Each of a robot's two doors hangs on a lower and an upper arm, but only the lower one is driven and locked. We need an upright between them that makes the upper arm follow. That is two a robot, 8,000 a year.

Measure outward from the door's pivot line. The lower arm's top face and the upper arm's underside are level and 301 mm apart. Each has two holes for M5, 20 mm apart across the radius. Their midpoint is 158.3 mm from the pivot line below and 147.7 mm above, because the body tapers.

The upright swings with the door. A frame post reaches out to 139 mm at all heights. The skin leaves 174 mm at the bottom and 160 mm at the top.

Worst case: someone pushes the top of the door's edge while the bottom is held. The upper arm then loads the upright with 38 N across the radius.

The force acts across the radius, so that is where the section should be deep. Flat bar of 10 x 30 mm does it, with its 30 mm side that way and only 10 mm used between frame post and skin.

With both ends held square, 38 N gives 38 × 301/2 = 5,700 N·mm at each end. The bar sees 4 MPa and bends by under 0.1 mm. The same moment pulls on the screws with 5,700/20 = 285 N, which M5 threads 12 mm deep in 6061-T6 carry easily.

The holes lie 10.5 mm further in at the top, so the bar leans by 2°. I saw both ends with parallel mitres and tap them square to the sawn faces; the arms then sit flat, and the screws go in straight.

At the top, where it is closest, the bar's inner face is 142.7 mm from the pivot line and clears the post.

The part in build123d (millimetres):

```python
"""Door stile. The origin is the bar's middle, and z runs along the bar. The pivot line lies toward +x; as fitted, the bar's top leans 2 degrees that way, which brings the sawn ends level."""

import math
from build123d import *

SIDES = (-1, 1)  # lower and upper end; also the two holes in each
FAR = 1000  # well over the bar's size, before the mitres trim it to length
SHEET_T = 2
ARM_Z = (467, 770)
STILE = (10, 30, ARM_Z[1] - ARM_Z[0] - SHEET_T)
STILE_LEAN = 2
STILE_SCREW_Y = 10
STILE_THREAD = 12
STILE_SHIFT = STILE[2] / 2 * math.tan(math.radians(STILE_LEAN))

with BuildPart() as stile:
    Box(*STILE[:2], FAR)
    with Locations(Rot(0, -STILE_LEAN, 0)):
        Box(FAR, FAR, STILE[2], mode=Mode.INTERSECT)
        with Locations(*[(s * STILE_SHIFT, side * STILE_SCREW_Y, s * STILE[2] / 2) for s in SIDES for side in SIDES]):
            Hole(2.5, STILE_THREAD)

result = stile.part
```
